The fingertip of a small cable-driven gripper holds the end of the line that curls the finger. We need 50 a year, for use indoors.

Take the datum under the last hinge line, on the underside, with x outward and z up.
- The hinge is a rubber grid, 7.5 x 1.5 mm in section, centred at z 1.55. Its end bar lies between x 1.1 and 2.6 mm.
- The previous link's face stands at x -0.5 at z 0 and x -2.25 at z 9. The two must meet at 33.6° of curl.
- A 0.7 mm line arrives at z 4.5. It is hitched round the middle of a steel pin, 1 mm in diameter and 5 mm long, lying crosswise. The hitch is about 2.2 mm wide.
- Pin and line go in together, from the hinge side.
- Line pull: up to 27 N.
- Room: x up to 6 mm, 11 mm wide, 10 mm high.

Everything turns on holding a 5 mm pin against 27 N inside a piece less than 5 mm long. The pin enters through a slot in the notch face at z 6.3, then drops 1.8 mm behind two shoulders. The pull holds it against them. When the finger is curled the line also draws the pin upward, which a drop of glue has to resist.

The shoulders are 0.8 mm thick at the pin's height and 1.6 mm wide. With 13.5 N on each, the foot alone would see 13.5/(0.8 x 1.6) = 11 MPa in shear. That suits solid PLA, though the layers should be proved by a pull test. Between the shoulders a 2.2 mm gap lets hitch and line pass all the way down.

The notch face mirrors the previous link's, so the top edges form the stop. Below it a blind socket, 7.7 x 1.7 mm with chamfered rims, takes the hinge bar. The outer face is upright at x 4.7 mm, with 0.8 mm left outside the hitch. I print it in filament, back on the bed.

The part in CadQuery (millimetres):

```python
"""Tip. The last segment, which buries the anchor; its origin is under the last hinge."""

import cadquery as cq

WIDTH = 10
HEIGHT = 9
NOTCH_ROOT = 1
NOTCH_TOP = 4.5
TIP_LENGTH = 4.7
STRIPS = 3
STRIP_PITCH = 3
STRIP_WIDTH = 1.5
STRIP_THICKNESS = 1.5  # stock sheet
STRIP_LENGTH = 2.2  # free between the bars
BAR_LENGTH = 1.5
SOCKET_FLOOR = 0.7  # the link's back, under the bar
GLUE_LINE = 0.1  # on each side of a bar or anchor
FIT = 0.2  # on each side of what drops in
LEAD_IN = 0.3
CABLE_Z = HEIGHT / 2
CABLE_D = 0.7
ANCHOR_X = 2.7
ANCHOR_D, ANCHOR_WIDTH = 1, 5
ANCHOR_DROP = 1.8  # from the slot that it enters by to its seat
HITCH_WIDTH = 2.2  # three turns of the line
GRID_LENGTH = STRIP_LENGTH + 2 * BAR_LENGTH
GRID_WIDTH = (STRIPS - 1) * STRIP_PITCH + STRIP_WIDTH
GRID_Z = SOCKET_FLOOR + GLUE_LINE
HINGE_Z = GRID_Z + STRIP_THICKNESS / 2


def notch():
    """What one joint takes out of the bar: the V, and a blind socket in each link, on whose end the grid's bar seats."""
    socket = (
        cq.Workplane("XY")
        .box(GRID_LENGTH, GRID_WIDTH + 2 * GLUE_LINE, STRIP_THICKNESS + 2 * GLUE_LINE)
        .translate((0, 0, HINGE_Z))
    )
    return (
        cq.Workplane("XZ")
        .polyline([(-NOTCH_ROOT / 2, 0), (NOTCH_ROOT / 2, 0), (NOTCH_TOP / 2, HEIGHT), (-NOTCH_TOP / 2, HEIGHT)])
        .close()
        .extrude(WIDTH / 2, both=True)
        .union(socket)
    )


def mouths(link):
    """The rim of the hinge socket in the notch's face; the line's opening is cut later and stays sharp."""
    return link.edges(
        cq.selectors.BoxSelector(
            (NOTCH_ROOT / 2, -WIDTH / 2 + FIT, SOCKET_FLOOR - GLUE_LINE),
            (GRID_LENGTH / 2 - FIT, WIDTH / 2 - FIT, HINGE_Z + STRIP_THICKNESS / 2 + 2 * GLUE_LINE),
            boundingbox=True,
        )
    )


tip = cq.Workplane("XY").box(TIP_LENGTH, WIDTH, HEIGHT, centered=(False, True, False)).cut(notch())
tip = mouths(tip).chamfer(LEAD_IN)

# The anchor goes in by a slot in the notch's face and drops behind two shoulders
slot = ANCHOR_D + 2 * GLUE_LINE
slot_x = ANCHOR_X + GLUE_LINE
seat_z = CABLE_Z + GLUE_LINE
entry_top = seat_z + ANCHOR_DROP + slot / 2
entry_bottom = CABLE_Z + ANCHOR_DROP - ANCHOR_D / 2 - FIT
anchor_slot = (
    cq.Workplane("XZ")
    .moveTo(slot_x - ANCHOR_X, entry_top)
    .lineTo(slot_x, entry_top)
    .tangentArcPoint((slot / 2, -slot / 2))
    .lineTo(slot_x + slot / 2, seat_z)
    .tangentArcPoint((-slot, 0))
    .lineTo(slot_x - slot / 2, entry_bottom)
    .lineTo(slot_x - ANCHOR_X, entry_bottom)
    .close()
    .extrude(ANCHOR_WIDTH / 2 + FIT, both=True)
)
tip = tip.cut(anchor_slot)

# The hitch and the line pass between the shoulders all the way
hitch = ANCHOR_D / 2 + CABLE_D
hitch_slot = (
    cq.Workplane("XZ")
    .center((ANCHOR_X + hitch) / 2, CABLE_Z + ANCHOR_DROP / 2)
    .rect(ANCHOR_X + hitch, ANCHOR_DROP + 2 * hitch + FIT)
    .extrude(HITCH_WIDTH / 2, both=True)
)
result = tip.cut(hitch_slot)
```
